In a flat fan box, air rushes horizontally at each end wall and has to be turned down and back towards the middle, over a filter. Heights are from the box's underside: the stream arrives between 129 and 235 mm, where the lid is; the filter's top is at 67 mm and takes 0.45 m/s over its whole area, up to 14 mm from the wall. This piece fixes to the inside of the end wall, which has a weld seam on its vertical centreline. It carries two strips of sound-absorbing foam, 70 x 552 x 10 mm. It has to go in from above through an opening 565 mm wide. The inside pressure is up to 300 Pa, the air 5 to 40 °C. The yearly need is 6,000.

One folded strip of 1.5 mm 5052 aluminium does it, 556 mm long, so it passes the opening with 4.5 mm to spare at each end. An upright web from 118 to 186 mm lies on the wall. From it two 80 mm wings reach inward, one rising and one falling at 30 degrees to the horizontal. The lower wing sends the air back over the filter, and each wing is long enough for a 70 mm foam strip.

The lower wing ends at 78 mm, 11 mm above the filter. The 55 mm of filter behind its tip is fed through that slot at 55 x 0.45 / 11 = 2.3 m/s, a dynamic pressure of only 3 Pa, so that strip isn't starved.

Three 3.3 mm rivet holes fix the web at height 133. The middle one sits 11 mm off the centreline to miss the weld.

The part in CadQuery (millimetres):

```python
"""End baffle."""

from math import cos, radians, sin, tan
import cadquery as cq

SHEET = 1.5  # every bend has an inside radius of one thickness
RIVET_HOLE = 3.3
BAFFLE_W = 556
WEB_Z, WING, WING_ANGLE = (118, 186), 80, 30
END_RIVET_Y, END_RIVET_Z = (-235, -11, 235), 133

run, rise = WING * cos(radians(WING_ANGLE)), WING * sin(radians(WING_ANGLE))
low, high = WEB_Z

# one thickness, square to the wing
wing_x, wing_z = SHEET * sin(radians(WING_ANGLE)), SHEET * cos(radians(WING_ANGLE))

# centres of the bends, each shared by the inside and the outside radius
bend_x = -2 * SHEET
bend_z = 2 * SHEET * tan(radians((90 - WING_ANGLE) / 2))
bend_low, bend_high = low + bend_z, high - bend_z

baffle = (
    cq.Workplane("XZ", origin=(0, BAFFLE_W / 2, 0))
    # outside of the bends
    .moveTo(-run, low - rise)
    .lineTo(bend_x + 2 * wing_x, bend_low - 2 * wing_z)
    .tangentArcPoint((0, bend_low), relative=False)
    .lineTo(0, bend_high)
    .tangentArcPoint((bend_x + 2 * wing_x, bend_high + 2 * wing_z), relative=False)
    .lineTo(-run, high + rise)
    # inside of the bends
    .lineTo(-run - wing_x, high + rise - wing_z)
    .lineTo(bend_x + wing_x, bend_high + wing_z)
    .tangentArcPoint((-SHEET, bend_high), relative=False)
    .lineTo(-SHEET, bend_low)
    .tangentArcPoint((bend_x + wing_x, bend_low - wing_z), relative=False)
    .lineTo(-run - wing_x, low - rise + wing_z)
    .close()
    .extrude(BAFFLE_W)
)

rivet_holes = (
    cq.Workplane("YZ", origin=(-2 * SHEET, 0, 0))
    .pushPoints([(y, END_RIVET_Z) for y in END_RIVET_Y])
    .circle(RIVET_HOLE / 2)
    .extrude(4 * SHEET)
)

result = baffle.cut(rivet_holes)
```
